- Closes the top of a small satellite's frame and carries its antenna board. 20 a year.
- Datum: satellite axis; h from the rails' feet. Sizes in mm.
- Side walls: inner faces y = ±45.8; M2.5 screws at x = ±14, 2 mm dowel at x = 0, h 94.15.
- Solar panels on x = ±49.5: M2 screws at y = ±35.5, h 95.5.
- Antenna board: 91 square, underside h 96.9; M2 threads at (30, -42.5), (42.5, -30), (42.5, 24), (24, 42.5), and all four turned by 180°. Under it hang the heads of live antenna screws, 4 wide, down to h 95.3, at (22, -42), (22, -35), (42, -22), (35, -22), and all four turned by 180°.
- Board stack: ends at h 89.9, ±1. On it, 4 mm pins, 5 long, need sideways guidance at (42.865, ±40.005), (-42.865, 37.465), (-42.865, -36.195).
- Live antenna feet, 6.7 wide, cross x = 49.5 at y = -22 and x = -49.5 at y = 22, above h 99.4. The antenna blades' tails round them, 8.5 wide, dip 0.2 inside x = ±49.5 as the blades spring open.
- Cover: underside h 108.5.
- Keep free: a central 56 mm coil down to h 93.9, and |x| > 48.6 where |y| > 41.5.

Screws enter this part from above and from all four sides, so it needs depth in some places and little in others. I mill it from 6061-T6, which takes small threads well; twenty a year justify no casting.

The plate is 2.6 mm thick with its underside at h 91.4, 1.5 mm above the stack. The pins slide in 4.1 mm holes and still engage when the stack is 1 mm low. Pads 5.5 mm high put the antenna board at h 96.9 and give the side walls' screws and dowels their depth. They stop short of the outer live screw heads, which hang 1.3 mm clear of the plate. Along both x sides, 3.5 mm rims rise to the cover and close the gap above the plate.

Each rim has a notch 9.5 mm wide from h 97.5 up, which leaves 1.4 mm of air on both sides of the live foot and 0.5 mm beside the blade's tail. A 79 mm square window clears the coil, the leads and, by 2.5 mm, the inner live screw heads. Its corners of 3.2 mm suit a 6 mm cutter.

CAD program (CadQuery, mm):

```python
"""Top ring. z = 0 is the plate's underside, at h 91.4."""

import cadquery as cq

WALL_OUT = 49.5  # the walls lie behind the rails
SEAM_H = 108.5
WALL_IN, RIM_IN, BAR_IN = 45.8, 46, 39.5  # inner faces of side frames, rims and bars
CORNER_R = 3.2
FRAME_SCREW_U = 14
DOWEL_D = 2
DOWEL_CORE_D = 1.8
PLATE_CORNER = [(WALL_OUT, 41.3), (46.2, 41.3), (44.5, 43), (40, 43), (37.2, WALL_IN)]  # clears the rails
RING_H, RING_T, RING_PAD_T, RING_PAD_US, RING_SEAT_W = 91.4, 2.6, 5.5, (-28, 17.5), 7
BLIND_REAM = (2.6, 3.2)
COVER_SCREWS = [(-24, -42.5), (24, 42.5)]
DECK_SCREW_AT, DECK_SCREW_US = 42.5, [(30,), (-30, 24)]  # on the side frames, and on the rims: one screw lies beside each antenna root
RODS = [(42.865, -40.005), (42.865, 40.005), (-42.865, 37.465), (-42.865, -36.195)]
STACK_PIN_HOLE_D = 4.1
RING_SCREW_H = RING_H + RING_PAD_T / 2
PANEL_SCREW_U, PANEL_SCREW_H = 35.5, 95.5
ANTENNA_U = -22  # middle of the channel on the sides +x and -x
NOTCH_W, NOTCH_H = 9.5, 97.5  # an air gap round the live foot, and room for the blade's tail as it dips in
RIM_THREAD_L = WALL_OUT - RIM_IN + 1.2  # through the rim and a seat's fillet
RING_TOP = SEAM_H - RING_H

DECK_SCREWS = [
    (s * x, s * y)
    for s in (1, -1)
    for x, y in [(u, -DECK_SCREW_AT) for u in DECK_SCREW_US[0]] + [(DECK_SCREW_AT, u) for u in DECK_SCREW_US[1]]
]


def span(x0, x1, y0, y1, height):
    """A block on z = 0 by its edges."""
    return cq.Workplane("XY").moveTo((x0 + x1) / 2, (y0 + y1) / 2).rect(x1 - x0, y1 - y0).extrude(height)


def four_corners(corner):
    """An outline that is symmetric about both axes, from its points in the first quadrant."""
    upper = corner + [(-x, y) for x, y in corner[::-1]]
    return upper + [(-x, -y) for x, y in upper]


def half_turn(shape):
    """The same shape on the opposite side of the ring."""
    return shape.rotate((0, 0, 0), (0, 0, 1), 180)


def is_inner_corner(edge):
    at = edge.Center()
    return (round(abs(at.x), 3), round(abs(at.y), 3)) in (PLATE_CORNER[1], PLATE_CORNER[3])


# Workplanes on the sides -y and +x: x is u, y is the height h
frame_side = cq.Workplane("XZ", origin=(0, -WALL_IN, -RING_H))
rim_side = cq.Workplane("YZ", origin=(WALL_OUT, 0, -RING_H))

window = cq.Workplane("XY").rect(2 * BAR_IN, 2 * BAR_IN).extrude(RING_T).edges("|Z").fillet(CORNER_R)
plate = (
    cq.Workplane("XY")
    .polyline(four_corners(PLATE_CORNER))
    .close()
    .extrude(RING_T)
    .edges("|Z")
    .filter(is_inner_corner)
    .fillet(CORNER_R)
    .cut(window)
)

# What carries the antenna board, with the rims
rim_y = PLATE_CORNER[0][1]
rim_pads = span(RIM_IN, WALL_OUT, -rim_y, rim_y, RING_PAD_T)
for u in DECK_SCREW_US[1]:
    rim_pads = rim_pads.union(span(BAR_IN, RIM_IN, u - RING_SEAT_W / 2, u + RING_SEAT_W / 2, RING_PAD_T))
rim_pads = (
    rim_pads.edges("|Z")
    .edges(cq.selectors.BoxSelector((RIM_IN - 1, 1 - rim_y, -1), (RIM_IN + 1, rim_y - 1, RING_PAD_T + 1)))
    .fillet(CORNER_R)
)

notch = (
    rim_side.moveTo(ANTENNA_U, (NOTCH_H + SEAM_H) / 2)
    .rect(NOTCH_W, SEAM_H - NOTCH_H)
    .extrude(RIM_IN - WALL_OUT)
)
rim = span(RIM_IN, WALL_OUT, -rim_y, rim_y, RING_TOP).union(rim_pads).cut(notch)

frame_pads = span(*RING_PAD_US, -WALL_IN, -BAR_IN, RING_PAD_T)
for u in DECK_SCREW_US[0]:
    frame_pads = frame_pads.union(span(u - RING_SEAT_W / 2, u + RING_SEAT_W / 2, -WALL_IN, -BAR_IN, RING_PAD_T))

ring = plate
for part in (rim, frame_pads):
    ring = ring.union(part).union(half_turn(part))

ring = ring.cut(cq.Workplane("XY").pushPoints(RODS).circle(STACK_PIN_HOLE_D / 2).extrude(RING_TOP))
ring = ring.cut(cq.Workplane("XY").pushPoints(COVER_SCREWS + DECK_SCREWS).circle(2 / 2).extrude(RING_TOP))  # M2

# The holes in the four edges
frame_threads = (
    frame_side.pushPoints([(-FRAME_SCREW_U, RING_SCREW_H), (FRAME_SCREW_U, RING_SCREW_H)])
    .circle(2.5 / 2)
    .extrude(BAR_IN - WALL_IN)
)
rim_threads = (
    rim_side.pushPoints([(-PANEL_SCREW_U, PANEL_SCREW_H), (PANEL_SCREW_U, PANEL_SCREW_H)])
    .circle(2 / 2)
    .extrude(-RIM_THREAD_L)
)

# A reamed hole, with the rest of its drilled core and the drill's point
full, drilled = BLIND_REAM
dowel_hole = (
    cq.Workplane("XY", origin=(0, -WALL_IN, RING_SCREW_H - RING_H))
    .polyline([
        (0, 0),
        (DOWEL_D / 2, 0),
        (DOWEL_D / 2, full),
        (DOWEL_CORE_D / 2, full),
        (DOWEL_CORE_D / 2, drilled),
        (0, drilled + 0.3 * DOWEL_CORE_D),
    ])
    .close()
    .revolve(360, (0, 0, 0), (0, 1, 0))
)

for holes in (frame_threads, rim_threads, dowel_hole):
    ring = ring.cut(holes).cut(half_turn(holes))

result = ring
```
